Design the front wall of a lunar rover's body, one a year. It closes a box 1,390 mm wide and 610.5 mm high, and carries a robot arm. Datum is the middle of the bottom edge, and x runs to the right as seen from outside; sizes are in mm.

The arm's bracket sits outside, its lower edge 336 up, on six M8 screws at x 339 and 631, at 375, 455 and 535 up. Allow for a forward pull of 420 N m in Earth tests. Its cable passes at x 485, 451.5 up, through a 20 hole with a grommet for 2 mm sheet. Two cameras sit outside at x ±120, each on M4 screws from inside at 28 and 72 up, with a 12 cable hole between. Side walls, 20 thick, take M6 screws at x ±685, at 45, 215, 395 and 545 up. The deck screws down with M5 at x ±160 and ±480, a belly pan up with M4 at ±100 and ±480. Mass matters.

The bracket pries about its lower edge, so its top screws work hardest: 420 N m shared over rows 39, 119 and 199 mm up gives about 750 N each. That is light for an M8, but not for a thin sheet.

I take 16 mm 6061 plate, 37 kg if solid, and rout pockets from inside to a 2 mm outer skin. The outside stays flat for bracket and cameras. Ribs follow the loads: 22 mm wide behind the arm's threads, which leaves 7 mm beside each M8, and 18 mm behind the cameras. One rib at x -400 and two level ribs, each 6 mm wide, divide the larger fields.

A 20 mm rim runs round the edge. At the top it holds M5 threads 14 mm deep, at the bottom M4 threads 11 mm deep, and at the sides the countersunk M6 screws. The arm's cable hole falls in a pocket, where the skin is the 2 mm that the grommet wants.

The part in CadQuery (millimetres):

```python
"""Front wall. It lies flat: y is up the wall, z = 0 is its inner face, and z points out of the rover."""

import cadquery as cq

PITCH = {4: 0.7, 5: 0.8}
CLEARANCE = {4: 4.5, 6: 6.6}
SUNK_HEAD = 2.24  # ISO 10642: the head's diameter over the thread's

# The medium actuator. z = 0 is the seat of the reducer's flange, and the output looks up.
BODY_DEPTH = 27.5
OUT_Z = 21
STACK = 13
COIL = 5.5
REAR_WALL = 8
HUB_T = 11
STACK_Z = -BODY_DEPTH - 2 - COIL - STACK
REAR_Z = STACK_Z - COIL - 1.5 - REAR_WALL
HUB_Z = OUT_Z + HUB_T

PLUG_HEIGHT = 22.5
BODY_W, FLOOR_Z, DECK_Z = 1390, 895, 1515
SIDE_T, FRONT_T = 20, 16
WALL_SKIN, WALL_RIM, WALL_RIB, POCKET_R = 2, 20, 6, 11
DECK_SKIN, DECK_FRAME = 1.5, 8
WALL_TOP = DECK_Z - DECK_SKIN - DECK_FRAME
WALL_H = WALL_TOP - FLOOR_Z
WALL_RIB_Z = (1100, 1300)
CORNER_SCREW_Z = (940, 1110, 1290, 1440)
DECK_SCREW_X = (-480, -160, 160, 480)
PAN_SCREW_X = (-480, -100, 100, 480)
CABLE_HOLE = 12
GROMMET_HOLE = 20
NAVCAM_SCREWS = 44
HAZCAM_X, HAZCAM_Z = 120, 945
ARM_X = 485
AZIMUTH_FACE = 1229
SHELF_SCREW_X, SHELF_SCREW_Z = 146, (1270, 1350, 1430)
MID_SIDE = BODY_W / 2 - SIDE_T / 2
AZIMUTH_CABLE_Z = AZIMUTH_FACE + HUB_Z - REAR_Z + PLUG_HEIGHT


def both(size):
    return (-size, size)


def grid(xs, zs):
    """Points on the wall, from heights in the rover."""
    return [(x, z - FLOOR_Z) for x in xs for z in zs]


def between(ribs_u, ribs_v):
    """The pockets between ribs, each rib given as (place, width)."""
    gaps = [[(a + wa / 2, b - wb / 2) for (a, wa), (b, wb) in zip(ribs, ribs[1:])] for ribs in (sorted(ribs_u), sorted(ribs_v))]
    return [(*u, *v) for u in gaps[0] for v in gaps[1]]


def windows(wall, boxes, depth, r=POCKET_R):
    """Rounded pockets (u from, u to, v from, v to), up from the inner face."""
    for u0, u1, v0, v1 in boxes:
        pocket = cq.Workplane("XY").box(u1 - u0, v1 - v0, depth, centered=False).edges("|Z").fillet(r)
        wall = wall.cut(pocket.translate((u0, v0, 0)))
    return wall


def tap(wall, plane, xs, m, depth):
    """Blind threads, drilled three pitches deeper."""
    points = [(x, 0) for x in xs]
    thread = cq.Workplane(plane).pushPoints(points).circle(m / 2).extrude(depth)
    core = cq.Workplane(plane).pushPoints(points).circle((m - PITCH[m]) / 2).extrude(depth + 3 * PITCH[m])
    return wall.cut(thread).cut(core)


LEVEL_RIBS = [(WALL_RIM / 2, WALL_RIM), *((z - FLOOR_Z, WALL_RIB) for z in WALL_RIB_Z), (WALL_H - WALL_RIM / 2, WALL_RIM)]


def make_front_wall():
    ribs = [*((x, SIDE_T) for x in both(MID_SIDE)), (-400, WALL_RIB), *((x, 18) for x in both(HAZCAM_X)), *((ARM_X + x, 22) for x in both(SHELF_SCREW_X))]
    wall = cq.Workplane("XY").box(BODY_W, WALL_H, FRONT_T, centered=(True, False, False))
    wall = windows(wall, between(ribs, LEVEL_RIBS), FRONT_T - WALL_SKIN)
    wall = (
        wall.faces(">Z")
        .workplane(origin=(0, 0, FRONT_T))
        .pushPoints(grid(both(MID_SIDE), CORNER_SCREW_Z))
        .cskHole(CLEARANCE[6], SUNK_HEAD * 6, 90)
        .pushPoints(grid([ARM_X + x for x in both(SHELF_SCREW_X)], SHELF_SCREW_Z))
        .hole(8)
        .pushPoints(grid(both(HAZCAM_X), [HAZCAM_Z + z for z in both(NAVCAM_SCREWS / 2)]))
        .hole(CLEARANCE[4])
        .pushPoints(grid(both(HAZCAM_X), [HAZCAM_Z]))
        .hole(CABLE_HOLE)
        .pushPoints(grid([ARM_X], [AZIMUTH_CABLE_Z]))
        .hole(GROMMET_HOLE)
    )
    top = cq.Plane(origin=(0, WALL_H, FRONT_T / 2), xDir=(1, 0, 0), normal=(0, -1, 0))
    bottom = cq.Plane(origin=(0, 0, 9), xDir=(1, 0, 0), normal=(0, 1, 0))
    wall = tap(wall, top, DECK_SCREW_X, 5, 14)
    wall = tap(wall, bottom, PAN_SCREW_X, 4, 11)
    return wall


result = make_front_wall()
```
